Two of these, one on each side of a 14 mm frame, make an idler for a robot's 40 mm wide toothed track. The belt's tooth tips must run at 105.4 mm diameter, and the belt must not wander off; its rubber back lies at 124 mm diameter. Measured from the frame's face, a 12 mm axle with an M6 end thread stands out 7 mm. Level with that face is a bearing's inner ring, 17 mm across, or on the frame's other side a 15.2 mm collar of the axle; both turn with the axle. On the bearing's side two fixed screw heads, 17 mm from the axis, stand 2.2 mm proud. The idler may be 46 mm wide over both discs. Belt pull reaches 465 N a strand at about 150 rpm, in mud and rain. We use 480 a year.

I turn the disc from 6061, which is light and needs no tooling. A 15.2 mm boss bears only on the bearing's inner ring or the axle's collar, and holds the rest of the disc 2.7 mm off the frame, which clears the screw heads by 0.5 mm.

The 12 mm bore is 7.5 mm deep against 7 mm of axle, so the M6 screw clamps the disc to the ring or collar and not to the axle's end. Its head sits in a 20 mm pocket.

The tread is 105.4 mm across. A 2.5 mm flange of 120 mm diameter guides the belt with 0.5 mm of play a side and stays 2 mm below the rubber's back.

Six 27 mm holes take out about 114 g a disc and let mud through. They leave 1.7 mm under the tread at their outermost point, 1.2 mm at its chamfered edge, with 10.5 mm of solid web between them.

CAD program (CadQuery, mm):

```python
"""Idler disc."""

import cadquery as cq

CLEAR = {2.5: 2.9, 3: 3.4, 4: 4.5, 5: 5.5, 6: 6.6}
LEAD = 0.5  # lead-in chamfer
WHEEL_W = 46
FLANGE_T = 2.5
IDLER_D, IDLER_TREAD, IDLER_DISH, IDLER_HOLE, IDLER_PCD, IDLER_EYE = 120, 105.4, 108, 27, 75, 20
DISC_GAP = 2.7
FRAME_T = 14


def make_idler_disc():
    """z = 0 is the boss that bears on the frame's bearing."""
    h = (WHEEL_W - FRAME_T) / 2
    section = [
        (6, LEAD), (6 + LEAD, 0),
        (7.6, 0), (7.6, DISC_GAP),
        (IDLER_TREAD / 2 - LEAD, DISC_GAP), (IDLER_TREAD / 2, DISC_GAP + LEAD),
        (IDLER_TREAD / 2, h - FLANGE_T),
        (IDLER_D / 2 - LEAD, h - FLANGE_T), (IDLER_D / 2, h - FLANGE_T + LEAD),
        (IDLER_D / 2, h - 1), (IDLER_D / 2 - 1, h),
        (IDLER_DISH / 2, h), (IDLER_DISH / 2, h - 1),
        (IDLER_EYE / 2 + 1, h - 1), (IDLER_EYE / 2, h - 2),
        (IDLER_EYE / 2, h - 5), (CLEAR[6] / 2, h - 5),
        (CLEAR[6] / 2, 7.5), (6, 7.5),
    ]
    return (
        cq.Workplane("XZ")
        .polyline(section).close()
        .revolve(360, (0, 0, 0), (0, 1, 0))
        # bores with a lead-in chamfer
        .copyWorkplane(cq.Workplane("XY", origin=(0, 0, h - 1)))
        .polarArray(IDLER_PCD / 2, 30, 360, 6)
        .cskHole(IDLER_HOLE, IDLER_HOLE + 2 * 0.8, 90)
    )


result = make_idler_disc()
```
